A drone's propeller lifts its motor shaft with up to 160 N, and this small piece at the shaft's foot keeps the shaft from rising out of its bearings. The shaft is 12 mm in diameter with an M4 thread in its end face; that face stands 0.05 mm below the lower bearing's inner ring, which measures 12 mm inside and 15.8 mm outside, and the outer ring, which starts at 15.9 mm, stands still and must not be touched. The bore round it is 24 mm wide, about 16 mm are free below the shaft's foot, and damp air reaches it. We need 1,800 a year.

It is a plain washer turned from stainless 303, since damp air reaches it. The turned face bears on both shaft and bearing.

The outside diameter is 15 mm. That overlaps the inner ring by 1.5 mm all round, so lift presses on 64 mm² with 160 / 64 = 2.5 MPa. The hole is 4.5 mm, so on an M4 screw the washer can sit 0.25 mm off centre. Its edge then reaches a radius of 7.75 mm, still inside the inner ring's 7.9 mm.

It is 2 mm thick. The screw's 7 mm head holds it in the middle while the ring pushes at about 6.75 mm radius. That bends it with 160 x 3.25 / (2π x 3.5) = 24 N mm per mm, or 35 MPa.

The screw pulls it flat against the shaft's end, so the 0.05 mm of end play stays as the shaft's shim sets it.

The part in FreeCAD (millimetres):

```python
"""Shaft retainer."""

import FreeCAD as App
import Part
from FreeCAD import Vector

CLEAR = {3: 3.4, 4: 4.5, 5: 5.5}  # clearance holes
RETAINER = (15, 2)


def ring(bore, outside, length):
    body = Part.makeCylinder(outside / 2, length)
    return body.cut(Part.makeCylinder(bore / 2, length))


result = ring(CLEAR[4], *RETAINER)
Part.show(result)
```
